A slide moves a welding torch toward the pipe and back, driven by a fixed pinion. This part gives the slide its teeth and also stops it at the inner end.

Positions are from the pinion's axis with the slide at zero: X sideways toward the part, Y away from the pipe, depth below the slide's underside.

- Pinion: module 0.5, 18 teeth, 20°, with teeth from 0.2 to 4.6 mm deep.
- Travel: 12 mm toward the pipe and 1 mm away from it.
- The part runs in a channel from X 2.5 to X 14, 5 mm deep. The channel's inner end is at Y −20 and is the stop. Its two corners there have a radius of 1.6 mm.
- The slide has M2.5 threads, 4.2 mm deep, at X 9.5, Y −3 and Y 13.
- The force is 75 N at most. A spring keeps the teeth on one flank.
- Fine dust gets in.
- 150 needed yearly.

The stop fixes one end. To meet the channel's end after 12 mm, the rack must begin at Y −8. The pinion meets it between Y −1 and Y 12, and needs a few teeth beyond each. Fifteen gaps from Y −6.3 to 15.7 cover that, on a bar 26 mm long. A square corner at X 13 would strike the radius in the channel's corner after 11.88 mm, 0.12 mm short of the end, and one at X 4 would catch the other radius by 0.003 mm. So the bar's inner end has a chamfer of 1 mm at the back and 0.5 mm at the teeth. Its face runs from X 4.5 to X 12, the flat of the channel's end from X 4.1 to X 12.4, and they meet squarely after 12 mm.

The bar is 9 mm wide and 4.6 mm thick. It clears the channel's floor by 0.4 mm and its back by 1 mm. With so little room below, the two M2.5 screws are countersunk. They sit far enough back to leave 1.6 mm between head and tooth root.

At 75 N on 4.4 mm of tooth width, the root stress is about 75/(4.4 × 0.5 × 0.48) = 71 MPa. Wear in dust matters more, so the rack is milled from 42CrMo4 and not from a soft steel. The gaps are cut 0.05 mm over their nominal width for free running, which does no harm while the spring holds one flank.

The model, in OpenSCAD:

```openscad
// Rack. The pinion's axis is at X 0, Y 59, and the part lies on its -X side.
//
// The slide's underside is at Z 17.5, and depth below it runs toward -Z.

$fn = 96;
eps = 0.01;

SCREW = 2.5;
CLEARANCE = 2.9;  // ISO 273
SUNK_HEAD = 2.24;  // ISO 10642: head over thread
WEAVE_AT = [0, 59];
MODULE = 0.5;
PRESSURE_ANGLE = 20;
BACKLASH = 0.05;
PINION_TEETH = 18;
PINION_R = MODULE * PINION_TEETH / 2;
BASE_FRONT = 17.5;
RACK_BACK_X = -13;
RACK_Y = [51, 77];
RACK_T = 4.6;
RACK_SCREWS = [[-9.5, 56], [-9.5, 72]];
// at the inner end, which is the stop; they clear the radii in the channel's corners
BACK_CHAMFER = 1;
TOOTH_CHAMFER = 0.5;

RACK_PITCH_X = WEAVE_AT[0] - PINION_R;
RACK_GAPS = [for (k = [-4:10]) WEAVE_AT[1] + k * PI * MODULE];

gap = (PI * MODULE / 2 + BACKLASH) / 2;
lean = tan(PRESSURE_ANGLE);
tips = RACK_PITCH_X + MODULE;
inner = RACK_Y[0];
outer = RACK_Y[1];

// A through hole along +Z, with its countersunk mouth at Z 0.
module countersunk(screw, d, depth) {
    head = SUNK_HEAD * screw;
    lead = (head - d) / 2;
    rotate_extrude()
        polygon([
            [0, -eps], [head / 2, -eps], [head / 2, 0],
            [d / 2, lead], [d / 2, depth + eps], [0, depth + eps]
        ]);
}

module tooth_gap() {
    polygon([
        for (c = [[-1.25, -1], [1.5, -1], [1.5, 1], [-1.25, 1]])
            [c[0] * MODULE, c[1] * (gap + c[0] * MODULE * lean)]
    ]);
}

module profile() {
    difference() {
        polygon([
            [RACK_BACK_X, inner + BACK_CHAMFER],
            [RACK_BACK_X + BACK_CHAMFER, inner],
            [tips - TOOTH_CHAMFER, inner],
            [tips, inner + TOOTH_CHAMFER],
            [tips, outer],
            [RACK_BACK_X, outer]
        ]);
        for (y = RACK_GAPS)
            translate([RACK_PITCH_X, y])
                tooth_gap();
    }
}

module rack() {
    translate([0, 0, BASE_FRONT - RACK_T])
        difference() {
            linear_extrude(height = RACK_T)
                profile();
            for (spot = RACK_SCREWS)
                translate(spot)
                    countersunk(SCREW, CLEARANCE, RACK_T);
        }
}

rack();
```
